- Takes the drive from a motor pinion to the hollow input of a robot's waist reducer.
- Datum: the end face of that input, measured upward.
- Reducer input: spigot 84 mm across and 4 high, six M6 threads 12 deep on a 104 mm circle.
- Pinion: module 2, 24 teeth, 20° pressure angle, axis 122 mm away, from 7 to 27 mm.
- Steadying ball bearing, 80 × 100 × 10 mm, from 28 to 38 mm.
- A fixed tube, 70 mm in diameter, passes through the middle.
- Housing: 208 mm bore, with its ceiling at 28 mm.
- Peak torque 165 N m, up to 990 rpm, in grease.
- 400 a year.

The centre distance fixes the teeth: 122 mm at module 2 means 122 teeth in all, so this gear has 98. Its tip circle is 200 mm, 4 mm clear of the housing.

At 165 N m the tooth force is 165 / 0.098 = 1,680 N. On an 18 mm face that is roughly 105 MPa at the root, which is light for hardened 16MnCr5. The blank is turned and drilled, then hobbed, hardened and ground.

Gear and bearing journal are one piece, so the teeth run true to the bearing. An 85 mm shoulder sets the bearing's height, and its seat is 80.01 mm. The 74 mm bore clears the fixed tube by 2 mm all round.

Only 3 mm remain between the teeth and the ceiling, where a 6 mm screw head would strike. The six M6 heads therefore sit in counterbores 10 mm deep. An 84 mm recess, 5 deep, centres the gear on the spigot without bottoming.

The part in CadQuery (millimetres):

```python
"""Centre gear. The end face of the reducer's input, the brief's datum, is at z = 240 here."""

import math
import cadquery as cq

GRIP = 0.01  # interference of a bearing ring that turns under its load: k5 on a shaft, M6 in a bore
LEAD = 0.4  # lead-in chamfer
CLEAR = {3: 3.4, 4: 4.5, 5: 5.5, 6: 6.6, 8: 9, 10: 11, 12: 13.5, 16: 17.5, 20: 22}

MODULE, TEETH = 2, 98
TEETH_Z0, TEETH_Z1 = 247, 265
TIP = MODULE * (TEETH + 2)
START, END = 240, 278
SEAT = 80 + GRIP
BACKLASH = 0.1


def polar(r, angle):
    return r * math.cos(math.radians(angle)), r * math.sin(math.radians(angle))


def tooth_gap(module, teeth):
    """Points (radius, half angle in degrees) up one flank of an involute gap of 20 degrees."""
    r = module * teeth / 2
    base, root, tip = r * math.cos(math.radians(20)), r - 1.25 * module, r + 1.1 * module

    def involute(radius):
        angle = math.acos(min(base / radius, 1))
        return math.tan(angle) - angle

    low = max(base, root + 0.1)
    radii = [root, *(low + (tip - low) * f for f in (0, 0.12, 0.4, 0.7, 1))]
    return [(q, math.degrees((math.pi * module / 2 + BACKLASH) / 2 / r - involute(r) + involute(q))) for q in radii]


def cut_teeth(body):
    """Spur teeth, one of them on +x."""
    left, right = ([polar(r, side * a) for r, a in tooth_gap(MODULE, TEETH)] for side in (1, -1))
    gap = (
        cq.Workplane("XY", origin=(0, 0, TEETH_Z0))
        .moveTo(*left[0])
        .lineTo(*left[1])
        .spline(left[2:], includeCurrent=True)
        .lineTo(*right[-1])
        .spline(right[-2:0:-1], includeCurrent=True)
        .lineTo(*right[0])
        .close()
        .extrude(TEETH_Z1 - TEETH_Z0)
        .val()
    )
    gaps = cq.Workplane("XY").polarArray(0, 180 / TEETH, 360, TEETH).eachpoint(lambda loc: gap.moved(loc))
    return body.cut(gaps)


# half section (r, z): up the outside, then down the inside
gear = (
    cq.Workplane("XZ")
    .polyline([
        (120 / 2 - LEAD, START),
        (120 / 2, START + LEAD),
        (120 / 2, TEETH_Z0),
        (TIP / 2, TEETH_Z0),
        (TIP / 2, TEETH_Z1),
        (85 / 2, TEETH_Z1),
        (85 / 2, 268),
        (SEAT / 2, 268),
        (SEAT / 2, END - LEAD),
        (SEAT / 2 - LEAD, END),
        (74 / 2 + LEAD, END),
        (74 / 2, END - LEAD),
        (74 / 2, 245),
        (84 / 2, 245),
        (84 / 2, START + LEAD),
        (84 / 2 + LEAD, START),
    ])
    .close()
    .revolve(360, (0, 0, 0), (0, 1, 0))
)

# gear screws
gear = (
    gear.copyWorkplane(cq.Workplane("XY", origin=(0, 0, TEETH_Z1)))
    .polarArray(104 / 2, 0, 360, 6)
    .cboreHole(CLEAR[6], 11, 10)
)

result = cut_teeth(gear)
```
